- The grip of a lift-off stainless lid on an outdoor cooker.
- It sits across two round posts, 10 mm in diameter and 160 mm apart. Their ends are hollowed to match the bar, and its underside rests 18 mm above the lid.
- An M4 screw comes up through each post and reaches 6 mm past the bar's underside.
- The lid weighs about 2 kg; allow 100 N for a snatched lift at mid-span.
- Rain, sun and wet hands all year.
- One per cooker, 2,000 a year.

A bare hand grips this bar outdoors, so it is solid 304 rod, turned and brushed, with no coating to wear off. The diameter is 12 mm. With 100 N in the middle of the 160 mm span, the bending stress is 4,000 N mm / 170 mm³ = 24 MPa, so the screws decide the size rather than the load.

Each M4 thread is 7.2 mm deep, and the screw uses 6 mm of it, one and a half diameters. The tapping drill goes deeper still and leaves over 2 mm of metal at the top, so nothing shows.

The bar is 200 mm long and stands 20 mm past each post centre. Its ends have 1 mm chamfers, so there is no sharp edge for the hand.

The model, in CadQuery:

```python
"""Handle bar, drawn along z with its underside facing +y."""

import cadquery as cq

PITCH = {3: 0.5, 4: 0.7, 6: 0.75}
BAR_D = 12
BAR_CHAMFER = 1
BAR_L = 200
POST_PITCH = 160
BAR_THREAD = 7.2


def tapped(d, depth):
    core, bottom = d - PITCH[d], depth + 2 * PITCH[d]
    return (
        cq.Workplane("XZ")
        .polyline([(0, 0), (d / 2, 0), (d / 2, -depth), (core / 2, -depth), (core / 2, -bottom), (0, -bottom - 0.3 * core)])
        .close()
        .revolve(360, (0, 0, 0), (0, 1, 0))
    )


bar = (
    cq.Workplane("XY")
    .circle(BAR_D / 2)
    .extrude(BAR_L / 2, both=True)
    .faces("|Z")
    .edges()
    .chamfer(BAR_CHAMFER)
)
hole = tapped(4, BAR_THREAD).rotate((0, 0, 0), (1, 0, 0), -90)
for z in (-POST_PITCH / 2, POST_PITCH / 2):
    bar = bar.cut(hole.translate((0, BAR_D / 2, z)))

result = bar
```
